A capacitor case of 61.5 mm bore needs an insulating lid that carries two terminals. Heights count from the case rim. A 45° bead supports the lid, at radius 29.75 mm and 9 mm down. The curled rim presses at that radius, 4 mm down, on a rubber ring of 55 mm bore and 2.5 mm thickness, to be squeezed by 0.6 mm. The 12 mm terminals stand 28.5 mm apart, are 17 mm long with a hexagonal collar, and end 7 mm above the rim. A roll with an 8 mm core begins 20 mm down and must be centred and held still. A rubber vent, 7.6 mm across and 6 mm high with an 11 mm flange, is pushed in from inside. Pressure reaches 0.9 MPa at 85 °C, with electrolyte inside; 18,000 a year.

Phenolic stays stiff when hot, insulates, and can be compression-moulded round the terminals so that they need no separate seals. Faces have 1° draft, the bosses 3°.

The plate is 8 mm thick. A ledge at its edge, 3.1 mm thick, takes the ring. At 0.9 MPa it carries 0.9 x 30.75² / (2 x 29.75) = 14.3 N/mm over a 2.75 mm lever, about 25 MPa. The raised middle is 54 mm across, leaving 0.5 mm inside the ring for displaced rubber. Bosses of 16 mm rise 5 mm round the terminals and lengthen the surface path between poles.

Below, two ribs 12 mm deep bite 1 mm into the roll's end and keep it from turning. Set at ±60°, they pass between terminals and vent, 1 mm clear of its flange. A pin 20 mm long enters the core by 9 mm. The vent's seat narrows to a 4 mm hole, which keeps the plug in. Moulded plus and minus signs mark the poles.

The model, in build123d:

```python
"""Cover. Z = 0 is the top face of the plate, 1 mm below the case rim."""

from build123d import *

CAN_D, CASE_H, BEAD_DROP = 64.3, 98, 10
COVER_SUNK = 1
BOSS_D, BOSS_H = 16, 5
TERMINAL_PITCH, TERMINAL_D, TERMINAL_PROUD = 28.5, 12, 3
SLEEVE_T = 0.4
DISC_T = 0.5
WALL = 1
FLOOR = 3
BEAD = 2
CURL_R = 1
CASE_R = CAN_D / 2 - SLEEVE_T
ROOM_R = CASE_R - WALL
COVER_T, COVER_PLAY, DRAFT = 8, 0.25, 1
SIGN_Y, SIGN_L, SIGN_W, SIGN_H = 12, 5, 1.5, 0.4  # polarity signs
SEAL_BORE = 55
SEAL_T = 2.5
SEAL_BITE = 0.6
SEAL_ROOM = 0.5  # inside the seal, for the rubber that the curl displaces
SEAL_DROP = 2 * (WALL + CURL_R) + SEAL_T - SEAL_BITE - COVER_SUNK
ROLL_H = 75
CORE_D = 8
HEAD_ROOM = CASE_H - COVER_SUNK - COVER_T - FLOOR - ROLL_H
RIB_L, RIB_T, RIB_ANGLE, PIN_L = 46, 3, 60, 20
RIB_BITE = 1  # the ribs sink into the winding's paper margin as the can is closed
TERMINAL_L, THREAD_L, DRILLED_L = 17, 11, 13
COLLAR_FLATS, COLLAR_T, COLLAR_DROP = 15, 3, 10.5
STUB_D = 5.2
RIVET_D = 7.5
RIVET_H = 1.5
TABS = 3
TAB_T = 0.2
TAB_WASHER_T = 1
PACK = TABS * TAB_T
VENT_Y, VENT_HOLE, VENT_SEAT, VENT_H = 16, 4, 7, 6
CLAMP_T = 1
M5 = 5
M5_TAP_DRILL = 4.2
CAN_Z = CLAMP_T
CASE_Z = CAN_Z + SLEEVE_T + DISC_T
COVER_Z = CASE_Z + CASE_H - COVER_SUNK
BAR_Z = COVER_Z + BOSS_H + TERMINAL_PROUD
UP = (Align.CENTER, Align.CENTER, Align.MIN)
DOWN = (Align.CENTER, Align.CENTER, Align.MAX)


def ribs():
    with BuildPart() as cross:
        for angle in (-RIB_ANGLE, RIB_ANGLE):
            with BuildSketch(Plane.XY.offset(-COVER_T)):
                SlotOverall(RIB_L, RIB_T, rotation=angle)
            extrude(amount=-HEAD_ROOM - RIB_BITE, taper=DRAFT)
    return cross.part


def make_terminal():
    with BuildPart() as terminal:
        Cylinder(TERMINAL_D / 2, TERMINAL_L, align=DOWN)
        with BuildSketch(Plane.XY.offset(-COLLAR_DROP)):  # the buried hexagon takes pressure and screw torque
            RegularPolygon(COLLAR_FLATS / 2, 6, major_radius=False)
        extrude(amount=-COLLAR_T)
        with Locations((0, 0, -TERMINAL_L - PACK - TAB_WASHER_T)):
            Cylinder(STUB_D / 2, PACK + TAB_WASHER_T, align=UP)
            Cylinder(RIVET_D / 2, RIVET_H, align=DOWN)
        Hole(M5 / 2, THREAD_L)
        Hole(M5_TAP_DRILL / 2, DRILLED_L)
    return terminal.part


def vent_seat():
    with BuildPart() as seat:
        with BuildSketch(Plane((0, VENT_Y, -COVER_T))):
            Circle(VENT_SEAT / 2)
        extrude(amount=VENT_H, taper=DRAFT)
    return seat.part


def cover_outside():
    with BuildPart() as cover:
        with BuildSketch(Plane.XY.offset(-SEAL_DROP)):
            Circle(ROOM_R - COVER_PLAY)
        extrude(amount=SEAL_DROP - COVER_T, taper=DRAFT)
        seat = cover.edges().sort_by(Axis.Z)[0]
        chamfer(seat, seat.radius - (ROOM_R - BEAD + BEAD_DROP - COVER_SUNK - COVER_T))  # lies on the case's bead
        with BuildSketch(Plane.XY.offset(-SEAL_DROP)):
            Circle(SEAL_BORE / 2 - SEAL_ROOM)
        extrude(amount=SEAL_DROP, taper=DRAFT)
        with BuildSketch():
            with GridLocations(TERMINAL_PITCH, 0, 2, 1):
                Circle(BOSS_D / 2)
        extrude(amount=BOSS_H, taper=3 * DRAFT)
        fillet(cover.edges().group_by(Axis.Z)[-1], 0.5)
        with BuildSketch(Plane((0, SIGN_Y, 0))):  # minus and plus
            with GridLocations(TERMINAL_PITCH, 0, 2, 1):
                Rectangle(SIGN_L, SIGN_W)
            with Locations((TERMINAL_PITCH / 2, 0)):
                Rectangle(SIGN_W, SIGN_L)
        extrude(amount=SIGN_H)

        # The pin centres the winding; the ribs press it on the floor and keep it from turning
        add(ribs())
        with BuildSketch(Plane.XY.offset(-COVER_T)):
            Circle(CORE_D / 2)
        extrude(amount=-PIN_L, taper=DRAFT)
        fillet(cover.edges().sort_by(Axis.Z)[0], CORE_D / 4)

        add(vent_seat(), mode=Mode.SUBTRACT)
        with Locations((0, VENT_Y)):
            Hole(VENT_HOLE / 2)
    return cover.part


POLES = [Pos(-TERMINAL_PITCH / 2, 0, BAR_Z), Pos(TERMINAL_PITCH / 2, 0, BAR_Z) * Rot(Z=180)]  # minus, plus
INSERTS = [Pos(Z=-COVER_Z) * pole for pole in POLES]

with BuildPart() as cover:
    add(cover_outside())
    with Locations(*INSERTS):
        add(make_terminal(), mode=Mode.SUBTRACT)
        Hole(TERMINAL_D / 2, TERMINAL_L)

result = cover.part
```
